The sheet cover over a robot track's bed needs something to rest on at eight of the bed's cross members: 480 pieces a year. Each cross member is a tube 150 mm wide and 600 mm long between the bed's beams. In its top are two M6 threads, 400 mm apart and 57 mm to one side of its middle line. The cover's underside lies 162 mm above that top. Under the cover, 124 to 155 mm above that top, the saddles of the robot's carriage run past, their inner faces 300 mm to either side of the bed's middle. Two cover panels may meet over the middle line, with a gap of 2 mm, so there are four M5 countersunk screws, 14 mm to either side of it and 260 mm to either side of the bed's middle. Each support bears about 25 kg of cover. Fitters work from above with the cover off, indoors in dust.

With only 25 kg to bear, access and threads shape this piece more than strength does. It is S235 sheet, 5 mm thick, laser cut and folded to a Z, then zinc plated.

The Z puts the foot beside the top flange, not under it, so both M6 screws go in straight from above. A channel would hide them.

The top flange is 70 mm wide and centred on the cross member, which gives one of two meeting panels 34 mm to lie on and the other, beside the bend, 24 mm. At 5 mm it takes six turns of M5 thread, so no nuts are needed under the cover.

The web stands 32.5 mm off the load's middle. That bends it by 245 N x 32.5 mm = 8 N m, which over a length of 590 mm is 3 MPa. The length leaves 5 mm to each beam, and as much to each passing saddle.

CAD program (FreeCAD, mm):

```python
"""Cover support."""

import FreeCAD as App
import Part
from FreeCAD import Vector

UP = Vector(0, 0, 1)
FAR = Vector(0, 1, 0)
CLEAR = {4: 4.5, 5: 5.5, 6: 6.6, 8: 9, 10: 11, 12: 13.5, 16: 17.5, 20: 22}


def row(count, pitch):
    """Evenly spaced places about zero."""
    return [(k - (count - 1) / 2) * pitch for k in range(count)]


def grid(xs, ys):
    return [(x, y) for x in xs for y in ys]


CROSS_W = 150
CROSS_TOP = 300
COVER_Z = 462
COVER_YS = row(2, 520)
COVER_EDGE = 14
SUPPORT_L, SUPPORT_T, SUPPORT_R, SUPPORT_W = 590, 5, 5, 70
SUPPORT_SCREWS = grid([-57], row(2, 400))


def rounds(spots, d, span):
    """Upright cylinders; spots give x and y."""
    return [Part.makeCylinder(d / 2, span[1] - span[0], Vector(x, y, span[0]), UP) for x, y in spots]


def outline(corners, y):
    """A face across y through (x, z, corner radius), its rounded corners square."""
    points = [Vector(x, y, z) for x, z, r in corners]
    bends = []
    for k, corner in enumerate(points):
        r = corners[k][2]
        back = (points[k - 1] - corner).normalize() * r
        ahead = (points[(k + 1) % len(points)] - corner).normalize() * r
        middle = corner
        if r:
            centre = corner + back + ahead
            middle = centre + (corner - centre).normalize() * r
        bends.append((corner + back, middle, corner + ahead))
    edges = []
    for k, (start, middle, end) in enumerate(bends):
        edges.append(Part.LineSegment(bends[k - 1][2], start).toShape())
        if corners[k][2]:
            edges.append(Part.Arc(start, middle, end).toShape())
    return Part.Face(Part.Wire(edges))


SUPPORT_TOP = COVER_Z - CROSS_TOP
WEB_X = SUPPORT_T - SUPPORT_W / 2
SUPPORT_SECTION = [
    (-CROSS_W / 2, 0, 0),
    (WEB_X, 0, SUPPORT_R + SUPPORT_T),
    (WEB_X, SUPPORT_TOP - SUPPORT_T, SUPPORT_R),
    (SUPPORT_W / 2, SUPPORT_TOP - SUPPORT_T, 0),
    (SUPPORT_W / 2, SUPPORT_TOP, 0),
    (WEB_X - SUPPORT_T, SUPPORT_TOP, SUPPORT_R + SUPPORT_T),
    (WEB_X - SUPPORT_T, SUPPORT_T, SUPPORT_R),
    (-CROSS_W / 2, SUPPORT_T, 0),
]
SUPPORT_TAPS = grid(row(2, 2 * COVER_EDGE), COVER_YS)

support = outline(SUPPORT_SECTION, -SUPPORT_L / 2).extrude(FAR * SUPPORT_L)
holes = rounds(SUPPORT_SCREWS, CLEAR[6], (0, SUPPORT_T))
holes += rounds(SUPPORT_TAPS, 5, (SUPPORT_TOP - SUPPORT_T, SUPPORT_TOP))
support = support.cut(Part.makeCompound(holes))

result = support
Part.show(result)
```
